An operator sets the gap between two feed rollers with a thumb, from the front of a plate. This part takes the thumb's turn and pushes a rod along.

The rod has an M6 thread, can't turn, and must move 9 mm. It lies 19 mm behind the plate's front face and parallel to it. Two fixed brass blocks stand across the rod, with faces 8 mm apart, and must hold this part between them in both directions.

The plate is 10 thick. An opening 10 wide along the rod is centred between the blocks. It is 38 high through the front 2 mm and 50 high behind that.

The rod pushes back with up to 140 N, and the setting must hold by itself. Hands may be oily. Two per machine: 800 a year.

A large nut does the whole job. Turned from 6061 bar, the wheel is 50 mm across, so it stands 25 − 19 = 6 mm out of the plate for the thumb. At the narrow part of the opening its chord is 36.7 mm, inside the 38 available. The rim is 7 mm wide, which leaves 1.5 mm on each side.

A 14 mm hub, 7.9 mm long, runs between the blocks with 0.1 mm of play. Only the hub touches them, so friction acts at a small radius.

The M6 thread moves the rod 1 mm a turn, so the full range takes nine turns. Its lead angle is about 3.4°, too shallow for the rod to turn the wheel back. With friction of 0.15, moving 140 N takes roughly 8 N at the rim.

The rim is knurled for oily fingers, and the wheel is anodised and dyed so that it is easy to find.

CAD program (FreeCAD, mm):

```python
"""Gap wheel. A knurled M6 nut, captive between the gap blocks.

The rod's axis is z, and z = 0 is midway between the blocks.
"""

import FreeCAD as App
import Part
from FreeCAD import Vector

RUN = 0.05  # off each end of the hub, which runs between the blocks
EDGE = 0.5  # chamfer on the rim's edges
WHEEL_D = 50
WHEEL_W = 7
WHEEL_HUB = 14
WHEEL_ROOM = 8
ROD_D = 6


def span(size, middle=0):
    return middle - size / 2, middle + size / 2


def turned(diameter, low, high):
    """A cylinder on the z axis."""
    return Part.makeCylinder(diameter / 2, high - low, Vector(0, 0, low))


def rims(part, diameter, *heights):
    """The circular edges of that diameter at those heights."""
    return [
        e
        for e in part.Edges
        if isinstance(e.Curve, Part.Circle)
        and abs(2 * e.Curve.Radius - diameter) < 1e-3
        and any(abs(e.Curve.Center.z - z) < 1e-3 for z in heights)
    ]


wheel = turned(WHEEL_D, *span(WHEEL_W))
wheel = wheel.makeChamfer(EDGE, rims(wheel, WHEEL_D, *span(WHEEL_W)))
wheel = wheel.fuse(turned(WHEEL_HUB, *span(WHEEL_ROOM - 2 * RUN))).removeSplitter()
wheel = wheel.cut(turned(ROD_D, *span(WHEEL_ROOM)))

result = wheel
Part.show(result)
```
